The drive wheel of a driverless truck is steered through ±90° by a module 2 pinion with 23 teeth, 32 mm wide, on a shaft 146 mm from the steering axis, and this gear must turn the wheel's gearbox with up to 488 N m. It sits between the gearbox, which has a round pilot of 149.94 mm, and the turning outer race of a slewing bearing 210 mm across; six M8 screws on a 187 mm circle pass through race and gear into the gearbox. A sensor above finds the straight-ahead position from the head of an M6 screw, 112.5 mm from the axis and 20° to the right of the truck's nose, towards which one of the six screws lies; 300 gears a year are needed.

The centre distance and pinion fix the gear: 2 x 146 / 2 - 23 = 123 teeth, a 246 mm pitch circle and a reduction of 5.35. All teeth are cut, although half a turn is used, because hobbing goes all the way round anyway.

At peak torque the tooth force is 488 / 0.123 = 4.0 kN. On a 24 mm face that bends the teeth with about 184 MPa, which 42CrMo4 carries without hardening. They are cut 0.12 mm thin for backlash.

The gear also centres its neighbours. Its 150 mm bore fits the gearbox's pilot, and a recess 210.1 mm wide and 4 mm deep takes the bearing race. The six screws then only clamp, through 9 mm holes.

The rim outside the recess leaves room for the blind M6 thread, with about 4 mm of steel or more on either side. The blank is turned from hollow bar, which wastes less than solid, and blackened after hobbing and drilling.

CAD program (build123d, mm):

```python
"""Ring gear, drawn about the steering axis. Heights count from the floor, and the truck's nose points to -y."""

import math
from build123d import *

SIDES = (1, -1)
MODULE = 2
RING_TEETH = 123
PINION_TEETH = 23
BACKLASH = 0.12
GEAR_Z = 290
GEAR_W = 24
RING_BORE = 150
RACE_Z = 310
RACE_D = 210
RACE_W = 25
OUTER_PCD = 187
COUNTERBORE_DEPTH = 9
ZERO_R = 112.5
ZERO_ANGLE = 250
PITCH = {3: 0.5, 4: 0.7, 5: 0.8, 6: 1, 8: 1.25, 10: 1.5, 12: 1.75, 16: 2}
CLEARANCE = {3: 3.4, 4: 4.5, 5: 5.5, 6: 6.6, 8: 9, 10: 11, 12: 13.5, 16: 17.5}
Z = Vector(0, 0, 1)
CUT = Mode.SUBTRACT
HANGING = (Align.CENTER, Align.CENTER, Align.MAX)


def sin(degrees):
    return math.sin(math.radians(degrees))


def cos(degrees):
    return math.cos(math.radians(degrees))


HERE = Location()


def facing(point, way):
    return Location(Plane(point, z_dir=way))


def turned(profile, place=HERE, mode=Mode.ADD):
    """Revolves (radius, z) points about the z axis of place."""
    section = Face(Wire.make_polygon([(r, 0, z) for r, z in profile]))
    add(place * Solid.revolve(section, 360, Axis.Z), mode=mode)


def circle(pcd, count, start=0):
    return [(pcd / 2 * cos(start + 360 * k / count), pcd / 2 * sin(start + 360 * k / count)) for k in range(count)]


def seats(way, points):
    """Where screw heads bear, and the way that they face."""
    return [facing(p, way) for p in points]


def bores(places, d, start, depth):
    with Locations(*(place * Pos(0, 0, -start) for place in places)):
        Cylinder(d / 2, depth, align=HANGING, mode=CUT)


def clear(places, m, depth, start=0):
    bores(places, CLEARANCE[m], start - 1, depth + 2)


def tapped_blind(places, m, start, depth):
    """A thread with the tap drill three pitches deeper."""
    bores(places, m, start - 0.5, depth + 0.5)
    bores(places, round(m - PITCH[m], 1), start, depth + 3 * PITCH[m])


def teeth(count):
    """Involute spur teeth of 20 degrees, with a tooth on +x."""
    pitch = MODULE * count / 2
    base, root, tip = pitch * cos(20), pitch - 1.25 * MODULE, pitch + MODULE
    involute = lambda r: math.sqrt(max((r / base) ** 2 - 1, 0)) - math.acos(min(base / r, 1))
    half = lambda r: (math.pi * MODULE / 2 - BACKLASH) / (2 * pitch) + involute(pitch) - involute(r)
    spot = lambda r, a: (r * math.cos(a), r * math.sin(a))
    low, edges = max(base, root), []
    for k in range(count):
        a, step = 2 * math.pi * k / count, 2 * math.pi / count
        for s in SIDES:
            edges.append(Edge.make_three_point_arc(*(spot(r, a + s * half(r)) for r in (low, (low + tip) / 2, tip))))
            if low > root:
                edges.append(Edge.make_line(spot(root, a + s * half(low)), spot(low, a + s * half(low))))
        edges.append(Edge.make_three_point_arc(spot(tip, a - half(tip)), spot(tip, a), spot(tip, a + half(tip))))
        edges.append(Edge.make_three_point_arc(spot(root, a + half(low)), spot(root, a + step / 2), spot(root, a + step - half(low))))
    return Face(Wire(edges))


ZERO_AT = (ZERO_R * cos(ZERO_ANGLE), ZERO_R * sin(ZERO_ANGLE))
FLAG_SEAT = Pos(*ZERO_AT, GEAR_Z + GEAR_W)
OUTER_RACE_SEATS = seats(Z, [(x, y, RACE_Z + RACE_W - COUNTERBORE_DEPTH) for x, y in circle(OUTER_PCD, 6, 30)])
RING_TIP, PINION_TIP = (MODULE * (count / 2 + 1) for count in (RING_TEETH, PINION_TEETH))
RING_BLANK = [(RING_BORE / 2, GEAR_Z), (RING_TIP, GEAR_Z), (RING_TIP, GEAR_Z + GEAR_W), (RACE_D / 2 + 0.55, GEAR_Z + GEAR_W), (RACE_D / 2 + 0.05, GEAR_Z + GEAR_W - 0.5), (RACE_D / 2 + 0.05, RACE_Z), (RING_BORE / 2, RACE_Z)]

with BuildPart() as part:
    extrude(Pos(0, 0, GEAR_Z) * teeth(RING_TEETH), amount=GEAR_W, dir=Z)
    turned([(0, GEAR_Z), *RING_BLANK[:1], *RING_BLANK[:2:-1], (0, GEAR_Z + GEAR_W)], mode=CUT)
    clear(OUTER_RACE_SEATS, 8, 40)
    tapped_blind([FLAG_SEAT], 6, 0, 10)

result = part.part
```
